One half of a handle arm for a pool robot; 60,000 a year. x is from the robot's middle, z from the pivot axis, depth from the joint face.

- Opposite half, given: two dowels of 3 × 3 mm at x 178, z 181 and x 124, z 186; a 3.9 mm screw comes through at x 178, z 12.
- Pivot pin along x: 8 mm shank; 12 mm head from x 170.2 to 173. The bracket's face is at x 162.5.
- Grip: an oval tube, 30 mm deep and 27 mm high, arched upward on a radius of 600 mm with its axis at z 200.5 in the robot's middle, ending at x 112, with an 8 mm cross hole at x 96, z 193.
- Foam float: x 114 to 175, z 193 to 223, 31 mm deep, with an apron down to z 173 that has 6.1 mm holes round the dowels.
- A 7 mm cable passes outward through the leg, about z 50, and must stay free as the arm swings 100° each way.
- It must flood and drain by itself.
- 120 N may hang on one arm, 60 N on this half.
- Sun, pool water.

Foam and pin head have to be shut inside, so the arm is a hollow shell in two halves. Sun and volume make it moulded ASA, 2.5 mm thick and 1.8 mm where the broad face is sunk, welded to its partner and to the grip.

The grip rests in the end wall and in a saddle at x 108. Two seats take its bending, and a 7.6 mm peg in the cross hole keeps it from pulling out or turning. At the foot, two ribs stand on either side of the pin's head, and a 12 mm boss gives the screw 14.5 mm of depth.

A large oval through the leg, wider on the outside, leaves the cable free. What remains beside it is still more than 60 mm² in this half, so 60 N pulls with 1 MPa.

Posts of 6 mm take the dowels and hang the foam. A bulkhead closes the head over the oval; a gap in it, a vent at the top and a drain at the foot let water through. The space under the grip, between end wall and saddle, has no share in these: about 10 ml would stay there in each upright arm. So it has a 3 mm drain of its own through the head's underside at x 105, beside the saddle, where the floor is lowest. Half of it is a notch in this half's edge; the same notch is asked of the opposite half's designer.

CAD program (build123d, mm):

```python
"""Arm back. The half that the screw bites into; a dimple stands where the other has the screw's head.
Here z is from the floor, with the pivot axis at 247, and y is the depth from the joint face."""

import functools
import math
from build123d import *

WALL = 2.5
RIB_DRAFT = 0.6  # ribs, bosses and bores
PILOT = 3.1
PIVOT_Z = 247
ARM_SCREW = (178, 259)
PIVOT_D = 8
PIVOT_SHOULDER = 170.2
PIVOT_OUT = 173
ARM_ROWS = [(192, 230, 164, 230, 12, 2, 5, 0.9), (193, 247, 163.6, 247, 17.5, 2.5, 5, 0.9), (194, 272, 163.5, 272, 24, 3, 5, 0.9),
            (194.6, 305, 162.8, 302, 29.5, 3.5, 6, 0.9), (194.2, 350, 160.5, 345, 33.5, 4, 7, 0.88), (192.6, 400, 156, 379, 35, 4, 12, 0.8),
            (190, 440, 152.5, 395, 35, 4, 22, 0.68), (186, 464, 149.5, 401, 35, 4.5, 28, 0.6), (178.5, 477.5, 146.5, 404, 35, 6, 30, 0.57),
            (164, 483.5, 141, 407, 35, 7.5, 31, 0.55), (137, 485.5, 126, 412, 34.5, 8, 31, 0.55), (108, 486, 100, 418, 34, 8, 31, 0.55),
            (56, 485, 52, 424, 33, 8, 30, 0.55)]
ARM_END, GRIP_ENTRY_X = ((64, 422), (101, 484)), 75  # the slanted face that the grip enters
OVAL_IN, OVAL_OUT = (155, 322, 50, 15), (197, 344, 73, 26)  # x, middle z, half height, half width
GRIP_Z, GRIP_BEND, GRIP_HALF, GRIP_PEG_X, GRIP_HOLE, GRIP_SECTION = 447.5, 600, 113, 96, 8, (15, 13.5)
GRIP_SADDLE_X, GRIP_SADDLE_TOP, ARM_RIB = 108, 458, 1.6  # a second seat for the grip, inside the head
BULKHEAD = ((150, 381), (195, 416))  # the ceiling over the oval
HEAD_LAND = [(182, 400), (180, 468.4, 19), (102.4, 470, 6), (89.6, 449), (106.5, 463.8, 5), (175, 462.4, 14)]  # the raised land round the head's face
ARM_DRAIN_X, ARM_DRAIN_D = 188, 3
GRIP_DRAIN_X = 105  # a second drain of that size, under the grip, where the saddle dams the water
ARM_VENT_X, ARM_VENT_D, FLOOD_GAP = 120, 2.5, (159, 180, 1.2)  # the head floods through the bulkhead and vents at its top
ALONG_X = Plane.YZ  # sketch x = y, sketch y = z
ALONG_Y = Plane((0, 0, 0), x_dir=(-1, 0, 0), z_dir=(0, 1, 0))  # sketch x = -x, sketch y = z
SUB = Mode.SUBTRACT


def figure(*points):
    """A closed sketch. (x, y) is a corner, (x, y, r) a rounded one, [x, y] a point that an arc passes through."""
    edges, count = [], len(points)
    for k, a in enumerate(points):
        if isinstance(a, list):
            continue
        b, c = points[(k + 1) % count], points[(k + 2) % count]
        edges.append(Edge.make_three_point_arc(a[:2], tuple(b), c[:2]) if isinstance(b, list) else Edge.make_line(a[:2], b[:2]))
    face = Face(Wire(edges))
    for x, y, r in (p for p in points if len(p) == 3):
        face = face.fillet_2d(r, [min(face.vertices(), key=lambda v: math.hypot(v.X - x, v.Y - y))])
    return face if face.normal_at().Z > 0 else -face


def disc(d, x=0, y=0):
    return Face(Wire.make_circle(d / 2, Plane((x, y, 0))))


def oblong(x0, x1, y0, y1, r=0):
    return figure(*((x, y, r) if r else (x, y) for x, y in ((x0, y0), (x1, y0), (x1, y1), (x0, y1))))


def slab(sketch, z0, z1, draft=0.0, on=Plane.XY):
    """The sketch drawn out from z0 to z1 along the plane's normal; a positive draft narrows it toward z1."""
    solid = Solid.extrude(Pos(0, 0, z0) * sketch, (0, 0, z1 - z0))
    if draft:
        walls = [f for f in solid.faces() if abs(f.normal_at().Z) < 0.5]
        solid = solid.draft(walls, Plane((0, 0, z0), z_dir=(0, 0, z1 - z0)), draft)
    return on.location * solid


def lathed(*points, on=Plane.XY):
    """A profile of (radius, height) turned about the plane's normal."""
    return on.location * Solid.revolve(Plane.XZ.location * figure(*points), 360, Axis.Z)


def blend(*levels, on=Plane.XY):
    """A straight loft through (height, sketch) levels."""
    return on.location * Solid.make_loft([Pos(0, 0, z) * sketch.outer_wire() for z, sketch in levels], ruled=True)


def cuboid(x0, x1, y0, y1, z0, z1):
    return slab(oblong(min(x0, x1), max(x0, x1), min(y0, y1), max(y0, y1)), z0, z1)


def holes(d, places, z0, z1, draft=0.0, on=Plane.XY):
    add([slab(disc(d, *p), z0, z1, draft, on) for p in places], mode=SUB)


def evenly(rows, count, measure):
    """Rows at even steps on a smooth curve through the given ones, which it never overshoots."""
    steps = [measure(a, b) for a, b in zip(rows, rows[1:])]
    rates = [[(v - u) / h for u, v in zip(a, b)] for a, b, h in zip(rows, rows[1:], steps)]
    slopes = [rates[0], *([2 * p * q / (p + q) if p * q > 0 else 0 for p, q in zip(a, b)] for a, b in zip(rates, rates[1:])), rates[-1]]
    out = []
    for i in range(count):
        s, k = i * sum(steps) / (count - 1), 0
        while k < len(steps) - 1 and s > steps[k]:
            s, k = s - steps[k], k + 1
        t, h = s / steps[k], steps[k]
        out.append([(1 + 2 * t) * (1 - t) ** 2 * a + t * (1 - t) ** 2 * h * p + t * t * (3 - 2 * t) * b + t * t * (t - 1) * h * q
                    for a, b, p, q in zip(rows[k], rows[k + 1], slopes[k], slopes[k + 1])])
    return out


def arm_body(inset):
    """The front half of the right arm, or a surface that far inside it, lofted up the leg and round into the head."""
    sections = []
    for ox, oz, ix, iz, h, crown, deep, full in evenly(ARM_ROWS, 30, lambda a, b: 0.7 * math.dist(a[:2], b[:2]) + 0.3 * math.dist(a[2:4], b[2:4])):
        across = Vector(ix - ox, 0, iz - oz)
        slant = 1 + 0.25 * abs(across.X * across.Z) / across.length ** 2 * 2
        at = lambda u, y: Vector(ox, y, oz) + across.normalized() * u
        u0, u1, top, r, foot = inset * slant, across.length - inset * slant, h - inset, 5.5 - 0.8 * inset, -2 - inset
        edge, face, knee = u0 + crown + r, top - (0 if inset else 0.7), u1 - deep + 0.5 * inset
        sections.append(Wire([Edge.make_bezier(at(u0 - 0.1, foot), at(u0 + 0.3, 0.55 * top), at(u0 + crown, top - r)),
                              Edge.make_bezier(at(u0 + crown, top - r), at(u0 + crown + 0.25 * r, top), at(edge, top)),
                              Edge.make_line(at(edge, top), at(edge + 1, face)), Edge.make_line(at(edge + 1, face), at(knee, face)),
                              Edge.make_bezier(at(knee, face), at(knee + full * (u1 - knee), face), at(u1 - 0.03 * top, full * top), at(u1 + 0.05, foot)),
                              Edge.make_line(at(u1 + 0.05, foot), at(u0 - 0.1, foot))]))
    return Solid.make_loft(sections)


def arm_ends(inset):
    """Cut from the arm: the slanted face at the grip, and the round nose under the pivot."""
    (x0, z0), (x1, z1) = ARM_END
    lean = (x1 - x0) / (z1 - z0)
    at = lambda z, y: -(x0 + lean * (z - z0) + 1.17 * inset + 0.06 * y)
    head = blend(*((y, figure((0, 400), (at(400, y), 400), (at(478 - inset - 0.22 * y, y), 478 - inset - 0.22 * y), [at(485, y) - 4 + 0.13 * y, 484.6 - inset - 0.22 * y], (at(486, y) - 14 + 0.13 * y, 487.5 - inset - 0.22 * y),
                              (at(486, y) - 14 + 0.13 * y, 500), (0, 500))) for y in (-8, 40)), on=ALONG_Y)
    low = PIVOT_Z - 13 + inset
    nose = slab(figure((-9, low - 0.2), (0, low), [11.5 - 0.6 * inset, low + 4.6 - 0.2 * inset], (20 - inset, PIVOT_Z + 4), (30, PIVOT_Z + 4), (30, 220), (-9, 220)), 150, 210, on=ALONG_X)
    return [head, nose]


def end_band(near, far):
    """A slice along the head's slanted face, between two distances from it."""
    (x0, z0), (x1, z1) = ARM_END
    at = lambda z, y, dx: (-(x0 + (x1 - x0) * (z - z0) / (z1 - z0) + 0.06 * y + dx), z)
    return blend(*((y, figure(at(410, y, near), at(473, y, near), at(473, y, far), at(410, y, far))) for y in (-8, 40)), on=ALONG_Y)


@functools.cache
def arm_form(inset):
    """The arm's room, or its outside with the raised border of the head and the collar round the grip."""
    if inset:
        return arm_body(inset) - arm_ends(inset)
    proud = arm_body(-0.1)
    lands = [proud & slab(figure(*((-x, *rest) for x, *rest in HEAD_LAND)), 25, 40, on=ALONG_Y), proud & end_band(-3, 5.5)]
    entry = Pos(0, 0, GRIP_Z - GRIP_BEND) * Rot(0, math.degrees(math.asin(GRIP_ENTRY_X / GRIP_BEND)), 0) * Pos(0, 0, GRIP_BEND)
    collar = entry * slab(Face(Wire.make_ellipse(*(r + 1.5 for r in GRIP_SECTION))), -20, 20, on=ALONG_X)
    return (arm_body(0) + lands - arm_ends(0)) + (collar & end_band(-4, 1))


def oval():
    """The opening through both walls of the leg, smaller in the inner one."""
    wire = lambda x, z, high, wide: Wire.make_ellipse(high, wide, Plane((x, 0, z), x_dir=(0, 0, 1), z_dir=(1, 0, 0)))
    lead = [a + (a - b) * 0.2 for a, b in zip(OVAL_IN, OVAL_OUT)]
    return Solid.make_loft([wire(*lead), wire(*OVAL_OUT)], ruled=True)


def grip_body(grow=0.0, more=0.0):
    swing = math.degrees(math.asin((GRIP_HALF + more) / GRIP_BEND))
    section = Face(Wire.make_ellipse(GRIP_SECTION[0] + grow, GRIP_SECTION[1] + grow, Plane((0, 0, GRIP_BEND), x_dir=(0, -1, 0), z_dir=(1, 0, 0))))
    return Pos(0, 0, GRIP_Z - GRIP_BEND) * Solid.revolve(Rot(0, -swing, 0) * section, 2 * swing, Axis.Y)


GRIP_PEG = (-GRIP_PEG_X, GRIP_Z - GRIP_BEND + math.sqrt(GRIP_BEND ** 2 - GRIP_PEG_X ** 2))
ARM_DOWELS = {(-178, 428): 31.5, (-124, 433): 28.5}  # places and depths; they line the halves up for welding
ARM_SCREW_AT = (-ARM_SCREW[0], ARM_SCREW[1])


def arm_notches():
    pin = lathed((0, 155), (PIVOT_D / 2 + 0.15, 155), (PIVOT_D / 2 + 0.15, PIVOT_SHOULDER), (0, PIVOT_SHOULDER), on=Plane((0, 0, PIVOT_Z), z_dir=(1, 0, 0)))
    flood = cuboid(*FLOOD_GAP[:2], -FLOOD_GAP[2], FLOOD_GAP[2], 386, 408)
    return [oval(), grip_body(0.1, 3), pin, flood, slab(disc(ARM_DRAIN_D, ARM_DRAIN_X), 230, 240), slab(disc(ARM_DRAIN_D, GRIP_DRAIN_X), 410, 422),
            slab(disc(ARM_VENT_D, ARM_VENT_X), 478, 490)]


def arm_half(*post):
    """What both halves of an arm share: the wall, a peg and a saddle for the grip, a bulkhead, a rib on each side of the pivot pin's head, and posts of that section."""
    (x0, z0), (x1, z1) = BULKHEAD
    ribs = [disc(12, *ARM_SCREW_AT), *(Pos(*p) * s for p in ARM_DOWELS for s in post), figure((-x0, z0), (-x1, z1), (-x1, z1 + ARM_RIB), (-x0, z0 + ARM_RIB)),
            oblong(-GRIP_SADDLE_X - ARM_RIB, -GRIP_SADDLE_X, 410, GRIP_SADDLE_TOP),
            *(oblong(-x - 2, -x, 230, ARM_SCREW[1] - 4.5) for x in (PIVOT_SHOULDER - 2.55, PIVOT_OUT + 0.8))]
    inside = [slab(disc(GRIP_HOLE - 0.4, *GRIP_PEG), 10, 40, -RIB_DRAFT, ALONG_Y), *(slab(rib, 0, 40, -RIB_DRAFT, ALONG_Y) for rib in ribs)]
    with BuildPart() as half:
        add(arm_form(0).cut(cuboid(0, 220, -10, 0, 200, 500), *arm_notches()))
        add(arm_form(WALL) - inside, mode=SUB)
        add(inside[0] & cuboid(80, 110, 10, 17, 420, 460))
        holes(3.6, [GRIP_PEG], 10, 28, 0.5, ALONG_Y)
    return half.part


with BuildPart() as half:
    add(arm_half(disc(6)))
    holes(PILOT + 0.15, [ARM_SCREW_AT], 0, 14.5, 0.5, ALONG_Y)
    holes(8.6, [ARM_SCREW_AT], 16.5, 30, -8, ALONG_Y)
    for place, deep in ARM_DOWELS.items():
        holes(3.2, [place], 0, deep, 0.5, ALONG_Y)

result = half.part
```
